The plinth of a waiter robot has an opening at the front through which an infrared obstacle sensor looks. Close it so that guests see a plain black panel and the sensor still sees out.

The plinth is a 3 mm plastic shell, slightly conical. Its outside radius is 242 mm at the lower edge, 18 mm above the floor, and it leans inward by 3 degrees going up. The opening is 86 mm wide and runs from the lower edge to 75 mm above the floor. Behind the shell's inner face there is about 10 mm before the sensor, but only 6 mm before the edge of the chassis plate, which lies 70 to 76 mm above the floor. The inner wall is straight up to 91 mm. No screws may show. Expect mop water and the odd shoe. 200 a year.

Black acrylic that passes infrared looks opaque to guests and clear to the sensor. Cut by laser from 3 mm sheet, it needs only one hot bend over a form.

It goes behind the opening, bonded to the inner face, so the shell's own edge frames it and no fastener shows. For the bond it laps the opening by about 8 mm at both sides and at the top. That makes it 65 mm high and 25 degrees of arc, about 102 mm across.

A true fit to the cone would need a curved blank. Over 65 mm the cone's radius changes by only 3.4 mm, so I bend a plain cylinder and set it leaning by the plinth's 3 degrees. Its outer radius is 235.6 mm, that of the shell's inside at the window's top. The adhesive takes up the small difference lower down.

At 3 mm thick it leaves about 7 mm in front of the sensor, and about 3 mm in front of the chassis plate's edge.

CAD program (CadQuery, mm):

```python
"""Sensor window. Black acrylic that passes infrared, bent hot; its outer face touches the x axis.
z = 0 is its lower edge, 18 mm above the floor; it is drawn upright, before it is set leaning."""

import math
import cadquery as cq

PLINTH_WALL = 3
PLINTH_R = 242
PLINTH_Z = 18
PLINTH_DRAFT = 3
WINDOW_TOP = 75
WINDOW_LAP = 8
WINDOW_T = 3


def plinth_radius(z):
    return PLINTH_R - (z - PLINTH_Z) * math.tan(math.radians(PLINTH_DRAFT))


WINDOW_H = WINDOW_TOP + WINDOW_LAP - PLINTH_Z
WINDOW_R = round(plinth_radius(PLINTH_Z + WINDOW_H) - PLINTH_WALL, 1)
WINDOW_ARC = 25

inner_r = WINDOW_R - WINDOW_T
half_arc = math.radians(WINDOW_ARC / 2)
sin_a, cos_a = math.sin(half_arc), math.cos(half_arc)

window = (
    cq.Workplane("XY", origin=(0, WINDOW_R, 0))
    .moveTo(-WINDOW_R * sin_a, -WINDOW_R * cos_a)
    .threePointArc((0, -WINDOW_R), (WINDOW_R * sin_a, -WINDOW_R * cos_a))
    .lineTo(inner_r * sin_a, -inner_r * cos_a)
    .threePointArc((0, -inner_r), (-inner_r * sin_a, -inner_r * cos_a))
    .close()
    .extrude(WINDOW_H)
)

result = window
```
